- One of two upright cheeks, 19 mm apart, that hold a racing quadcopter's camera and shield its electronics in crashes.
- Datum: y from the aircraft's centre, tail positive; z from the base plate's underside.
- Base plate: 3 mm thick, slots 3.2 x 4.2 mm at y ±26.5; M2 x 8 screws come up from below at y ±18.5.
- Cross spacers, M2 x 6 screws: (-19, 28.1), (-1, 25.3), (17.6, 18.2).
- Camera: M2 pivot at (-28, 16.8). A 2.4 mm square peg, 7.67 mm from it, swings from 82.5 to 47.5 degrees above the tailward direction and must stop at both ends.
- Cross plates with 4 x 1 mm tabs: at (-9, 27.6), falling 15 degrees tailward; at (27.7, 12.8), upright.
- Circuit boards and their screws cross the cheek's plane within y ±12.5, up to z 20.
- Aerials are close by; crashes are frequent.
- 4,000 a year.

The cheek is a flat profile with holes, so I rout it from 3 mm carbon fibre laminate, for which the product's parts list has phenolic laminate as a stand-in. That needs no tool, and carbon bears much harder knocks. It shields radio, so the aerials reach out beyond the frame. A flat part also serves both sides.

An arch reaches y ±13.6 and z 20.6, which leaves the boards 1.1 mm at the ends and their screws 0.6 mm above. Two tabs, 4 mm long, enter the base plate. Drilled 1 mm reliefs at their roots let them seat square.

Laminate holds no M2 thread along its edge. Each foot therefore has a pocket for a bonded nut at z 5.3, and a 2.2 mm slot up to z 9 for the screw, whose tip reaches z 8.

The peg's slot is 3.4 mm wide, the diagonal of the peg, so the slot's round ends take the peg's corners and stop it.

The weak place is the strip over the arch's rear corner, about 3 mm wide.

CAD program (CadQuery, mm):

```python
"""Side plate. Lies flat: its x is the aircraft's y, its y the aircraft's z."""

import math
import cadquery as cq

PLATE_T = 3
M2_CLEAR = 2.2
RELIEF = 1  # drilled at the inside corners of joints
NUT_RELIEF = 1.1  # it goes into the nut pocket's side walls, and leaves the ledges whole
SLOT_PLAY, SHEET_PLAY = 0.1, 0.2  # round a nut, and round a tab of sheet whose thickness varies by 0.1
SIDE_T = 3
ARCH_Y, ARCH_Z = 13.6, 20.6  # over the stack
SIDE_EDGE = [(-31.5, PLATE_T, 0), (-33.4, 17.7, 0.5), (-30, 28.9, 0.5), (-22.6, 31.2, 0.6), (-22, 32.4, 0.3), (-17, 31.8, 3),
             (-3.6, 28.8, 0.6), (-3, 29.4, 0.3), (14, 23.3, 3), (29, 18, 2), (32, 11, 3), (32, PLATE_T, 0)]
SIDE_WINDOW = [(-24.5, 11.5, 1), (-17, 11.5, 1), (-17, 18.5, 1), (-22.5, 18.5, 1)]
FOOT_TAB_Y, FOOT_TAB_L, FOOT_TAB_H = 26.5, 4, 2.8  # tabs into the base plate
FOOT_SCREW_Y, FOOT_NUT_Z, FOOT_SLOT_TOP = 18.5, 5.3, 9  # a screw from below into a nut that is bonded in its pocket
NUT_AF, NUT_H = 4, 1.6
STANDOFFS = [(-19, 28.1), (-1, 25.3), (17.6, 18.2)]  # y, z
TOP_AT = (-9, 27.6)
TOP_SLOPE = 15
TOP_T = 1
TOP_TAB_W = 4
PIVOT = (-28, 16.8)
TILT_RANGE = (0, 35)
HOLDER_H = 4.4
LUG_AT = 7.6
PEG = 2.4
PEG_SLOT = 3.4
LIGHT_AT = (27.2, 12.8)
LIGHT_T = 1
LIGHT_TAB_W = 4


def peg_angle(tilt):
    """Direction from the camera's pivot to its peg, in the side plate."""
    return 90 - tilt - math.degrees(math.atan2((HOLDER_H - PEG) / 2, LUG_AT))


def rounded_outline(corners):
    """A flat shape through corners (x, y, radius)."""
    points, bends = [cq.Vector(x, y) for x, y, _ in corners], []
    for k, (corner, (_, _, radius)) in enumerate(zip(points, corners)):
        back, on = ((points[(k + step) % len(points)] - corner).normalized() for step in (-1, 1))
        leg = radius / math.tan(math.acos(back.dot(on)) / 2)
        bends.append((corner + back * leg, corner + on * leg, radius))
    shape = cq.Workplane("XY").moveTo(bends[-1][1].x, bends[-1][1].y)
    for start, end, radius in bends:
        shape = shape.lineTo(start.x, start.y)
        if radius:
            shape = shape.tangentArcPoint((end.x, end.y), relative=False)
    return shape.close()


def nut_pocket():
    """Its ledge lies on y = 0; its round upper corners begin above the nut."""
    height = NUT_H + SLOT_PLAY + NUT_RELIEF / 2
    relief = (
        cq.Workplane("XY")
        .center(0, NUT_RELIEF / 2)
        .slot2D(NUT_AF + SLOT_PLAY + NUT_RELIEF, NUT_RELIEF)
        .extrude(SIDE_T)
    )
    return (
        cq.Workplane("XY")
        .center(0, height / 2)
        .rect(NUT_AF + SLOT_PLAY, height)
        .extrude(SIDE_T)
        .edges("|Z")
        .fillet(NUT_RELIEF / 2)
        .union(relief)
    )


def peg_slot():
    """The peg's way round the pivot, with round ends."""
    peg_radius = math.hypot(LUG_AT, (HOLDER_H - PEG) / 2)
    inner, outer = peg_radius - PEG_SLOT / 2, peg_radius + PEG_SLOT / 2
    first, last = peg_angle(TILT_RANGE[1]), peg_angle(TILT_RANGE[0])
    middle = (first + last) / 2

    def at(radius, angle):
        a = math.radians(angle)
        return PIVOT[0] + radius * math.cos(a), PIVOT[1] + radius * math.sin(a)

    return (
        cq.Workplane("XY")
        .moveTo(*at(outer, first))
        .threePointArc(at(outer, middle), at(outer, last))
        .tangentArcPoint(at(inner, last), relative=False)
        .threePointArc(at(inner, middle), at(inner, first))
        .tangentArcPoint(at(outer, first), relative=False)
        .close()
        .extrude(SIDE_T)
    )


arch = [(ARCH_Y, PLATE_T, 0), (ARCH_Y, ARCH_Z, 1.5), (-ARCH_Y, ARCH_Z, 1.5), (-ARCH_Y, PLATE_T, 0)]
pocket = nut_pocket()
tabs = (
    cq.Workplane("XY")
    .pushPoints([(end * FOOT_TAB_Y, PLATE_T) for end in (-1, 1)])
    .rect(FOOT_TAB_L, 2 * FOOT_TAB_H)
    .extrude(SIDE_T)
)
tab_corners = [(end * FOOT_TAB_Y + way * FOOT_TAB_L / 2, PLATE_T) for end in (-1, 1) for way in (-1, 1)]

side = (
    rounded_outline(SIDE_EDGE + arch)
    .extrude(SIDE_T)
    .union(tabs)
    .pushPoints(tab_corners)
    .circle(RELIEF / 2)
    .cutBlind(SIDE_T)
    .pushPoints([(end * FOOT_SCREW_Y, FOOT_SLOT_TOP / 2) for end in (-1, 1)])
    .slot2D(FOOT_SLOT_TOP, M2_CLEAR, 90)
    .cutBlind(SIDE_T)
)
for end in (-1, 1):
    side = side.cut(pocket.translate((end * FOOT_SCREW_Y, FOOT_NUT_Z, 0)))
side = (
    side.cut(rounded_outline(SIDE_WINDOW).extrude(SIDE_T))
    .pushPoints([PIVOT, *STANDOFFS])
    .circle(M2_CLEAR / 2)
    .cutBlind(SIDE_T)
    .cut(peg_slot())
    .pushPoints([TOP_AT])
    .slot2D(TOP_TAB_W + TOP_T + SHEET_PLAY, TOP_T + SHEET_PLAY, -TOP_SLOPE)
    .cutBlind(SIDE_T)
    .pushPoints([(LIGHT_AT[0] + LIGHT_T / 2, LIGHT_AT[1])])
    .slot2D(LIGHT_TAB_W + LIGHT_T + SHEET_PLAY, LIGHT_T + SHEET_PLAY, 90)
    .cutBlind(SIDE_T)
)

result = side
```
